Each of the two jaws in a small gripper turns on a fixed 3 mm pin, the datum here, in a slot 9 mm wide whose floor lies 4.5 mm below the pin; the gripper's centre plane is 12.2 mm inboard, with the opposite jaw mirrored beyond it. A bar 4.8 mm wide, its end 5.2 mm inboard, drives the jaw by a 2.5 mm hardened pin that projects 1.6 mm from each side of the bar, 8.5 mm inboard, and moves straight up from 0.52 mm below the datum to 2.48 mm above, pressing with 64 N in normal work and 376 N in a knock. Fingers screw to the outer face, 3.8 mm outboard, with M2.5 screws and 4 mm sleeves seated 2 mm deep, at 15.2 and 9.2 mm above the datum, and bring 3.9 N·m sideways; 1,600 jaws a year run greased in oil mist.

The drive pin moves in a straight line while the jaw turns, so it needs a slot rather than a hole. The slot is 2.56 mm wide and open at the end, so the jaw slides onto the pin at assembly. A fork with a 5.2 mm gap straddles the bar, leaving arms 1.87 mm thick.

Each arm carries 32 N on about 1.1 mm of pin, short of its end chamfer. That is roughly 920 MPa of contact pressure, which would dent soft steel. The jaw is therefore 16MnCr5, milled soft, case-hardened at pivot and fork, and ground there. The finger threads stay soft.

The arms end in a 3.5 mm radius. That clears the slot floor by 0.5 mm when closed. The slot's lead-in cuts the tips back, so they stay 0.8 mm short of the centre plane, clear of the other jaw. A 2.9 mm relief ends the slot where the grinding wheel runs out. The jaw is 8.94 mm wide, so the slot's walls take side loads.

The model, in FreeCAD:

```python
"""Jaw."""

import FreeCAD as App
import Part
from FreeCAD import Vector
from math import sqrt

EDGE = 0.15  # edge break
LEAD = 0.3  # lead-in of the pivot bore
FIT = 0.03  # play of running and locating fits
WIDTH = 32
SLOT_W = 9
PIVOT_X = 12.2
PIVOT_D = 3
JAW_T, JAW_L, JAW_TIP_CHAMFER = 7.8, 17.8, 0.2
JAW_OUT = PIVOT_X - WIDTH / 2  # flush with the side of the 32 mm wide gripper when upright
JAW_IN = JAW_OUT + JAW_T
JAW_W = SLOT_W - 2 * FIT
ARM_X = 8.2  # pivot to the centre of the arm's round end
DRIVE_PIN_D = 2.5
ARM_R, ARM_FILLET, FORK_GAP = 3.5, 1.8, 5.2
HEEL_R = 3
FORK_ROOT_R = 0.5
DRIVE_SLOT_W = DRIVE_PIN_D + 2 * FIT  # also lets the grinding wheel in
FLARE_X = 10.8  # where the 45 degree lead-ins of slot and fork begin
RELIEF_X, RELIEF_D = 7.4, 2.9  # run-out of the ground slot
FINGER_EDGE, FINGER_PITCH, FINGER_SEAT = 2.6, 6, 4  # H8 seats for centring sleeves 4 x 2.6
FINGER_SEAT_DEPTH, FINGER_SCREW = 2, 2.5  # tapped through; the fingers are screwed on from outside
FINGER_ZS = [JAW_L - FINGER_EDGE, JAW_L - FINGER_EDGE - FINGER_PITCH]
LEFT = Vector(-1, 0, 0)
FRONT = Vector(0, -1, 0)
REAR = Vector(0, 1, 0)


def hole(point, normal, d, depth, mouth=0.0):
    """A hole in the face at point that looks along normal, with a 45 degree chamfer of width mouth."""
    tool = Part.makeCylinder(d / 2, depth, point, -normal)
    if mouth:
        tool = tool.fuse(Part.makeCone(d / 2 + mouth, d / 2, mouth, point, -normal))
    return tool


def jaw_outline(y):
    """Side view of a jaw, in the XZ plane at y: the finger seat and the round-ended lever."""

    def at(x, z):
        return Vector(x, y, z)

    def arc(start, middle, end):
        return Part.Arc(at(*start), at(*middle), at(*end)).toShape()

    c = JAW_TIP_CHAMFER
    k = 1 - sqrt(0.5)  # corner to the middle of its fillet, per radius
    arm_top = (ARM_X, ARM_R)
    arm_bottom = (ARM_X, -ARM_R)
    fillet_arm = (JAW_IN + ARM_FILLET, ARM_R)
    fillet_finger = (JAW_IN, ARM_R + ARM_FILLET)
    heel_back = (JAW_OUT, HEEL_R - ARM_R)
    heel_bottom = (JAW_OUT + HEEL_R, -ARM_R)
    finger = Part.makePolygon([
        at(*fillet_finger),
        at(JAW_IN, JAW_L - c),
        at(JAW_IN - c, JAW_L),
        at(JAW_OUT + c, JAW_L),
        at(JAW_OUT, JAW_L - c),
        at(*heel_back),
    ])
    edges = [
        Part.makeLine(at(*arm_top), at(*fillet_arm)),
        arc(fillet_arm, (JAW_IN + k * ARM_FILLET, ARM_R + k * ARM_FILLET), fillet_finger),
        *finger.Edges,
        arc(heel_back, (JAW_OUT + k * HEEL_R, -ARM_R + k * HEEL_R), heel_bottom),
        Part.makeLine(at(*heel_bottom), at(*arm_bottom)),
        arc(arm_bottom, (ARM_X + ARM_R, 0), arm_top),
    ]
    return Part.Face(Part.Wire(edges))


def flared_slot(x, width, height):
    """An opening of this width from x out through the lever's end, with its lead-in."""
    half, run = width / 2, 2 * (ARM_X + ARM_R - FLARE_X)  # runs out past the lever's end
    z = -height / 2
    points = [
        Vector(x, -half, z),
        Vector(FLARE_X, -half, z),
        Vector(FLARE_X + run, -half - run, z),
        Vector(FLARE_X + run, half + run, z),
        Vector(FLARE_X, half, z),
        Vector(x, half, z),
    ]
    return Part.Face(Part.makePolygon(points + points[:1])).extrude(Vector(0, 0, height))


jaw = jaw_outline(-JAW_W / 2).extrude(Vector(0, JAW_W, 0))

# Fork round the bar
gap = flared_slot(JAW_IN, FORK_GAP, JAW_L)
roots = [e for e in gap.Edges if abs(e.CenterOfMass.x - JAW_IN) < 1e-4 and abs(e.CenterOfMass.z) < 1e-4]
jaw = jaw.cut(gap.makeFillet(FORK_ROOT_R, roots)).removeSplitter()

# Pivot bore, and the open slot of the drive pin
slot = flared_slot(RELIEF_X, DRIVE_SLOT_W, 2 * JAW_W)
slot.rotate(Vector(0, 0, 0), Vector(1, 0, 0), 90)
relief = Part.makeCylinder(RELIEF_D / 2, 2 * JAW_W, Vector(RELIEF_X, -JAW_W, 0), REAR)
jaw = jaw.cut(slot.fuse(relief)).removeSplitter()
for normal in (FRONT, REAR):
    jaw = jaw.cut(hole(normal * (JAW_W / 2), normal, PIVOT_D + FIT, JAW_W, LEAD))

# Finger screws and centring sleeves
for z in FINGER_ZS:
    seat = Vector(JAW_OUT, 0, z)
    jaw = jaw.cut(hole(seat, LEFT, FINGER_SCREW, JAW_T))
    jaw = jaw.cut(hole(seat, LEFT, FINGER_SEAT, FINGER_SEAT_DEPTH, EDGE))

result = jaw.removeSplitter()
Part.show(result)
```
